The deck closes the top of a portable ribbon splicer and carries its working parts. Positions are x, y from the arc and z from the bench, in mm; the front is −y.

- Shell: rim z 107.5, x ±61.5, y −65.5 to 74. M4 screws rise at (±37.5, −58.5) and (±37.5, 67).
- Monitor: hinge axis y −75, z 118.7; barrel x ±40.6, hinge bodies 11.5 across outside it. Two M3 screws a side hold each hinge, at y −55.5, z 111.7 and y −64, z 118.7. Its leads enter the front at x 0, z 111.5 in a sleeve 8 across.
- Wind cover: pivot axis y −57.8, z 134.8; knuckle x ±22.4.
- Optical chassis: hangs at z 110 on M3 screws at (±18.2, ±25.5). Its gasket, 23.6 x 58.6 inside and 1 thick, lies on z 120.
- Holders: 17 wide, sweep x ±9.5 to ±49, underside z 124.5. Their stages, 18 wide above z 122, sweep x 17.7 to 40.8.
- Oven: base z 128.5, screws (±43.5, 47).
- Strap: 50 N upward each side, through M3 screws at y ±10.5, z 118.
- Keys: 10.6 square with skirts 16.2 square, at (±48.5, −50.3). Their board, z 121 to 122.6, has screws at (±53.5, −39.8).
- Fan: 25 square, under z 121.8 at (0, 53), with screws at (10, 63) and (−10, 43).
- Cover's catches: magnets 5 across and 2 thick at (±22, 31.5). Its reed switch, 14 x 3, lies at (−49, 25.5).
- Side rails: pegs 4 across at y 26 and 54, z 116.
- Ribbons: leave along x at z 131, through notches 11 wide in the cover.

Wind must not reach the arc. 1,200 a year.

So many neighbours meet here that separate brackets would add fitting work and stack up errors. I mould the deck in one piece in flame-retardant PC-ABS, with a 2.2 mm top, 0.6 degrees of draft and slides for the side holes.

Two arms run forward from x 41.2, just outside the monitor's barrel, and end in half rounds about its axis. Pockets in their sides take the hinge bodies. Two posts start at x 22.8, 0.4 outside the cover's knuckle, and take its pivots in M4 threads. The strap's 50 N goes into two M3 inserts a side.

Against wind, a wall round the arc reaches down to z 120.7 and squeezes the gasket from 1 to 0.7. A floor under the holders has its top at z 124.1, 0.4 below them. Its two windows are 18.6 wide and run from x 17.4 to 41.1, so the stages pass with 0.3 to spare.

CAD program (FreeCAD, mm):

```python
"""Deck."""

import math

import FreeCAD as App
import Part
from FreeCAD import Vector

WALL, DRAFT = 2.2, 0.6
SIDES = (1, -1)
MAGNET_SEAT = 5.2  # for magnets of 5 across, glued in
PILOT = {2.2: 1.7, 2.9: 2.3}  # thread-forming screws
BODY_X, FRONT, REAR = 61.5, -65.5, 74
CORNER_X, CORNER_Y = 2, 17
DECK_RIM = 107.5
DECK = 127
CEILING = DECK - WALL
COLUMNS = [(s * 37.5, y) for y in (FRONT + 7, REAR - 7) for s in SIDES]
BOARD_T = 1.6
HINGE_Y, HINGE_Z, HINGE_R, ARM_X = -75, 118.7, 8.3, 41.2
HINGE_SCREWS = [(-55.5, 111.7), (-64, HINGE_Z)]
CABLE_D = 8
BRACKET_SCREWS, RAIL_PEGS = [(-10.5, 118), (10.5, 118)], [(26, 116), (54, 116)]
PAD_TOP, DECK_KEY_X, DECK_KEY_Y, DECK_KEY = 129.5, 48.5, -50.3, 10.6
DECK_BOARD_Z = 121
KEY_SKIRT = 16.2
DECK_BOARD_SCREWS = [(s * 53.5, -39.8) for s in SIDES]
WELL, WELL_WALL, WELL_FOOT = (11.8, 29.3), 1.5, 120.7  # half sizes of the well round the arc, whose wall stands on a gasket on the plinth
BAY_X, BAY_W, BAY_FLOOR, STAGE_WINDOW = 51, 18.6, (122.3, 124.1), (17.4, 41.1)  # a floor under the holders; the stages shut its windows from below
FIBRE_Z = 131
EXIT_X = (55, 59)
EXIT_W = 11
PIVOT_Y = -57.8
PIVOT_Z = 134.8
POST_X = (22.8, 35)
CATCHES, SWITCH_MAGNET = [(s * 22, 31.5) for s in SIDES], (-44, 25.5)  # magnets
REED = (SWITCH_MAGNET[0] - 5, SWITCH_MAGNET[1])  # the pole stands over one blade, since a reed is dead under its middle
WIND_WALL_Y = PIVOT_Y + 3.5
PIVOT_RELIEF = 3.6
BUTTRESSES_X = (5.5, 11, 16.5)
BED = 110
CHASSIS_SCREWS = [(s * 18.2, t * 25.5) for s in SIDES for t in SIDES]
OVEN_Y = 53
OVEN_Z = 128.5
OVEN_FRONT = 43
OVEN_SCREWS = [(s * 43.5, 47) for s in SIDES]
HEATER_HOLE = (20, OVEN_Y)  # leads pass the deck before their contacts are pushed into the plugs
FAN = 25
FAN_Z = CEILING - 3
FAN_SCREWS = [(s * 10, OVEN_Y + s * 10) for s in SIDES]

X, Z = Vector(1, 0, 0), Vector(0, 0, 1)
LEAN = math.tan(math.radians(DRAFT))


def outline(points, r=0):
    """A convex outline, its points anticlockwise, as a function that draws it moved in by an inset."""
    points = [Vector(*p) for p in points]

    def draw(inset):
        corners = []
        for before, p, after in zip(points[-1:] + points[:-1], points, points[1:] + points[:1]):
            n1 = Z.cross(p - before).normalize()
            n2 = Z.cross(after - p).normalize()
            inward = (n1 + n2) * (1 / (1 + n1.dot(n2)))
            if r:
                centre = p + inward * r
                middle = (n1 + n2).normalize()
                corners.append([centre - n * (r - inset) for n in (n1, middle, n2)])
            else:
                corners.append([p + inward * inset])
        edges = []
        for corner, following in zip(corners, corners[1:] + corners[:1]):
            if r:
                edges.append(Part.Arc(*corner).toShape())
            edges.append(Part.LineSegment(corner[-1], following[0]).toShape())
        return Part.Wire(edges)

    return draw


def rect(x0, x1, y0, y1, r=0):
    return outline([(x0, y0), (x1, y0), (x1, y1), (x0, y1)], r)


def plate(w, h, r=0, at=(0, 0)):
    return rect(at[0] - w / 2, at[0] + w / 2, at[1] - h / 2, at[1] + h / 2, r)


def discs(d, centres, start, end, draft=0):
    """Upright pins, narrowing by the draft."""
    height, way = abs(end - start), Vector(0, 0, end - start)
    if draft:
        far = d / 2 - height * math.tan(math.radians(draft))
        return [Part.makeCone(d / 2, far, height, Vector(x, y, start), way) for x, y in centres]
    return [Part.makeCylinder(d / 2, height, Vector(x, y, start), way) for x, y in centres]


def tied_disc(d, reach, start, end, draft=0):
    """An upright pin, running on at its full width along its own x."""

    def tie(inset):
        r, x = d / 2 - inset, reach - inset
        return Part.makePolygon([Vector(0, -r), Vector(x, -r), Vector(x, r), Vector(0, r), Vector(0, -r)])

    far = d / 2 - abs(end - start) * math.tan(math.radians(draft))
    points = [(0, start), (d / 2, start), (far, end), (0, end), (0, start)]
    profile = Part.Face(Part.makePolygon([Vector(0, y, z) for y, z in points]))
    half_round = profile.revolve(Vector(0, 0, 0), Z, 180)
    return half_round.fuse(prism(tie, start, end, draft)).removeSplitter()


def whole(half):
    """An outline from its right half."""
    return [*half, *((-x, y) for x, y in reversed(half))]


def twin(solid):
    """A solid with its mirror image."""
    return [solid, *Part.Compound([solid]).mirror(Vector(0, 0, 0), X).Solids]


def frustum(near, far):
    """The solid between two outlines of the same make."""
    if not all(isinstance(e.Curve, Part.Line) for e in near.Edges):
        return Part.makeLoft([near, far], True, True)
    faces = [Part.Face(near), Part.Face(far)]
    for a, b in zip(near.Edges, far.Edges):
        a0, a1 = [v.Point for v in a.Vertexes]
        b0, b1 = [v.Point for v in b.Vertexes]
        faces.append(Part.Face(Part.makePolygon([a0, a1, b1, b0, a0])))
    return Part.makeSolid(Part.Shell(faces))


def prism(plan, start, end, draft=0):
    """The plan drawn out upright, narrowing by the draft."""
    way = Vector(0, 0, end - start)
    if draft:
        far = plan(abs(end - start) * math.tan(math.radians(draft))).translated(way)
        solid = frustum(plan(0), far)
    else:
        solid = Part.Face(plan(0)).extrude(way)
    return solid.translated(Vector(0, 0, start))


def along_x(solid):
    """An upright solid laid along x, its plan in (y, z)."""
    return solid.rotated(Vector(0, 0, 0), Vector(1, 1, 1), 120)


def cored(d, places, mouth, seat, floor):
    """The straight seat of an insert, and the drafted core behind it."""
    return discs(d, places, mouth, seat) + discs(d - 0.2, places, seat, floor, DRAFT)


def body_plan(inset=0):
    x, front, rear = BODY_X - inset, FRONT + inset, REAR - inset
    return outline(whole([(x - CORNER_X, front), (x, FRONT + CORNER_Y), (x, REAR - CORNER_Y), (x - CORNER_X, rear)]), max(2.5 - inset, 0.8))


def columns(d):
    """Screw columns, each tied to the wall beside it."""
    column = tied_disc(d, 5.7, CEILING, DECK_RIM, DRAFT)
    return [column.rotated(Vector(0, 0, 0), Z, 90 if y > 0 else -90).translated(Vector(x, y, 0)) for x, y in COLUMNS]


def tongue(inset, play=0):
    return rect(BODY_X - inset - 3 * play, BODY_X - inset + 1 + play, -45 - play, 28 + play)


def arm_gap():
    """The gap between the arms, widening by the draft above and below the hinge's height."""
    back, front, h = HINGE_Y - 10, FRONT - 0.3, 12
    low, high, more = HINGE_Z - h, HINGE_Z + h, h * LEAN
    across = [Vector(x, back, z) for x, z in whole([(ARM_X + more, low), (ARM_X, HINGE_Z), (ARM_X + more, high)])]
    along = [
        Vector(-ARM_X, y, z)
        for y, z in [(front - 5, low), (front + more, low), (front, HINGE_Z), (front + more, high), (front - 5, high)]
    ]
    return [
        Part.Face(Part.makePolygon(across + across[:1])).extrude(Vector(0, front - back, 0)),
        Part.Face(Part.makePolygon(along + along[:1])).extrude(Vector(2 * ARM_X, 0, 0)),
        *twin(Part.makeCone(0, more, h, Vector(ARM_X, front, HINGE_Z), Z, 90)),  # round corners
        *twin(Part.makeCone(more, 0, h, Vector(ARM_X, front, low), Z, 90)),
    ]


def well_plan(more=0):
    return plate(2 * (WELL[0] + more), 2 * (WELL[1] + more), 1 + more)


def holder_bays():
    return prism(plate(2 * BAY_X + 0.1, BAY_W + 0.1, 1), DECK, BAY_FLOOR[1], DRAFT)


def deck_side():
    """What is sunk into a side: the hinge's pocket and bore, the recess on its arm, and holes for inserts and pegs."""
    hinge = Vector(0, HINGE_Y, HINGE_Z)
    pocket = along_x(tied_disc(12, 7.3, BODY_X, ARM_X + WALL, DRAFT)).translated(hinge)
    bore = Part.makeCylinder(7.4 / 2, BODY_X - ARM_X + 1, Vector(ARM_X - 1, HINGE_Y, HINGE_Z), X)
    recess = along_x(prism(rect(HINGE_Y - 8, HINGE_Y + 5, HINGE_Z + 5, DECK + 1), BODY_X, 54.5)).cut(
        along_x(tied_disc(12 + 2, 7.3, BODY_X, 54.5)).translated(hinge)
    )
    holes = [Part.makeCylinder(2, BODY_X - 56, Vector(56, y, z), X) for y, z in HINGE_SCREWS + BRACKET_SCREWS + RAIL_PEGS]
    return [pocket, bore, recess, *holes]


def pivot_hole(d):
    points = [(0, 0), (0, 3.6), (-1.55, 2.05), (-PIVOT_RELIEF, 2.05), (-PIVOT_RELIEF, d / 2), (-13, d / 2), (-13, 0), (0, 0)]
    origin = Vector(POST_X[1], PIVOT_Y, PIVOT_Z)
    return Part.Face(Part.makePolygon([origin + Vector(*p) for p in points])).revolve(origin, X, 360)


def deck_key_plan(play=0):
    a = DECK_KEY / 2 + play
    return outline([(-a, -a), (a, -a), (a, a), (4 - a, a), (-a, a - 4)], 1)


def skirt_plan(play=0):
    return plate(KEY_SKIRT + 2 * play, KEY_SKIRT + 2 * play, 6 + play)


# the arms end in half rounds
arm_end = Part.Arc(
    Vector(-BODY_X, HINGE_Y, DECK),
    Vector(-BODY_X, HINGE_Y - HINGE_R, HINGE_Z),
    Vector(-BODY_X, HINGE_Y, HINGE_Z - HINGE_R),
).toShape()
side = Part.makePolygon(
    [
        Vector(-BODY_X, y, z)
        for y, z in [
            (HINGE_Y, HINGE_Z - HINGE_R),
            (FRONT - 0.3, HINGE_Z - HINGE_R),
            (FRONT - 0.3, DECK_RIM),
            (REAR - (HINGE_Z - DECK_RIM) * LEAN, DECK_RIM),
            (REAR, HINGE_Z),
            (REAR - (DECK - HINGE_Z) * LEAN, DECK),
            (HINGE_Y, DECK),
        ]
    ]
)
deck = Part.Face(Part.Wire([arm_end, *side.Edges])).extrude(Vector(2 * BODY_X, 0, 0))
deck = deck.cut(arm_gap())
deck = deck.cut(prism(body_plan(WALL + 0.55), DECK_RIM, CEILING, DRAFT))
deck = deck.cut(twin(prism(tongue(WALL + 0.55, 0.1), DECK_RIM, DECK_RIM + 1.7)))

# top: key pads, apron, oven plinth, cover posts, wind wall, fibre exits
key_pad = outline([(35.5, -65), (61, -65), (61, -33), (59, -30.5), (48.5, -30.5), (35.5, -43.5)])
post_top = PIVOT_Z + 5.2
post = prism(rect(*POST_X, PIVOT_Y - 5.2, PIVOT_Y + 5.2), DECK, post_top, DRAFT)
post_edges = [
    e
    for e in post.Edges
    if all(abs(v.Z - post_top) < 0.01 for v in e.Vertexes) and abs(e.Vertexes[0].Y - e.Vertexes[-1].Y) < 0.01
]
post = post.makeFillet(4.9, post_edges)
deck = deck.fuse(twin(prism(key_pad, DECK, PAD_TOP, 30)))
deck = deck.fuse(prism(rect(-37, 37, FRONT, -55), DECK, DECK + 1, 10))
deck = deck.fuse(prism(rect(-60.5, 60.5, OVEN_FRONT - 2.5, REAR - 1.5, 3), DECK, OVEN_Z, 20))
deck = deck.fuse(twin(post))
deck = deck.cut(twin(prism(rect(POST_X[0] + WALL, POST_X[1] - 3, PIVOT_Y - 3, PIVOT_Y + 3), CEILING, PIVOT_Z - 1.2 - WALL, DRAFT)))
deck = deck.fuse(twin(prism(rect(2.2, 17.5, WIND_WALL_Y - 1, WIND_WALL_Y + 1), DECK, PIVOT_Z - 3, DRAFT)))  # the lamps' flat lead fills the gap
for x in BUTTRESSES_X:  # the open cover leans on the wind wall
    deck = deck.fuse(twin(prism(rect(x - 0.9, x + 0.9, WIND_WALL_Y, WIND_WALL_Y + 4.7), DECK, PIVOT_Z - 3, DRAFT)))
deck = deck.fuse(twin(prism(rect(*EXIT_X, 0.9 - EXIT_W / 2, EXIT_W / 2 - 0.9, 1), DECK, FIBRE_Z, 3)))
deck = deck.removeSplitter()

# underside
deck = deck.fuse(columns(9.4))
deck = deck.cut(cored(5, COLUMNS, DECK_RIM, DECK_RIM + 4, CEILING))
deck = deck.fuse(discs(7.2, CHASSIS_SCREWS, CEILING, BED, DRAFT))
deck = deck.cut(cored(4, CHASSIS_SCREWS, BED, BED + 4, CEILING))
for y0, y1 in ((-64.5, -51.5), (-14.5, -6.5), (6.5, 14.5)):
    deck = deck.fuse(twin(prism(rect(BODY_X - 4.3, BODY_X - 2, y0, y1), CEILING, DECK_RIM + 1.7 * (y0 > -45), DRAFT)))
deck = deck.fuse(discs(4.4, DECK_BOARD_SCREWS, CEILING, DECK_BOARD_Z + BOARD_T))
deck = deck.cut(discs(PILOT[2.2], DECK_BOARD_SCREWS, DECK_BOARD_Z, PAD_TOP - 1.2))
deck = deck.fuse(discs(FAN, [(0, OVEN_Y)], CEILING, FAN_Z))
deck = deck.fuse(discs(4.6, FAN_SCREWS, CEILING, FAN_Z))
deck = deck.cut(discs(FAN - 3, [(0, OVEN_Y)], FAN_Z, CEILING))
deck = deck.cut(discs(PILOT[2.2], FAN_SCREWS, FAN_Z, OVEN_Z))
deck = deck.fuse(discs(8, CATCHES, CEILING, CEILING - 1.5))
deck = deck.cut(discs(MAGNET_SEAT, CATCHES, DECK, DECK - 2))
deck = deck.fuse(prism(plate(16.6, 5.6, at=REED), CEILING, CEILING - 2))  # the reed switch's cradle
deck = deck.cut(prism(plate(14.2, 3.2, at=REED), CEILING, CEILING - 2))
deck = deck.fuse(prism(plate(2 * BAY_X + 3.6, BAY_W + 3.6, 2.8), CEILING, BAY_FLOOR[0]))
deck = deck.fuse(prism(well_plan(WELL_WALL), CEILING, WELL_FOOT, DRAFT))
deck = deck.removeSplitter()

# openings
key_hole = prism(skirt_plan(0.15), CEILING, PAD_TOP - WALL).fuse(prism(deck_key_plan(0.3), CEILING, PAD_TOP))
notch = outline(whole([(CABLE_D / 2 + 0.15, DECK_RIM - 5), (CABLE_D / 2, DECK_RIM + CABLE_D)]), CABLE_D / 2 - 0.1)
deck = deck.cut(holder_bays())
deck = deck.cut(twin(prism(rect(*STAGE_WINDOW, -BAY_W / 2, BAY_W / 2, 0.5), *BAY_FLOOR)))
deck = deck.cut(prism(well_plan(0.05), WELL_FOOT, DECK, DRAFT))
deck = deck.cut(prism(plate(19, 10, 2, (0, OVEN_Y)), CEILING, OVEN_Z, DRAFT))
deck = deck.cut(discs(3.2, OVEN_SCREWS, CEILING, OVEN_Z))
deck = deck.cut(discs(5, [HEATER_HOLE], CEILING, OVEN_Z))
deck = deck.cut(prism(plate(4.2, 1.8, 0.5, (0, WIND_WALL_Y)), CEILING, OVEN_Z))
deck = deck.cut(twin(key_hole.translated(Vector(DECK_KEY_X, DECK_KEY_Y, 0))))
deck = deck.cut(prism(notch, -FRONT - 4, -FRONT + 1).rotated(Vector(0, 0, 0), X, 90))  # the monitor's leads are laid into it in their sleeve
for feature in deck_side() + [pivot_hole(4)]:
    deck = deck.cut(twin(feature))

result = deck.removeSplitter()
Part.show(result)
```
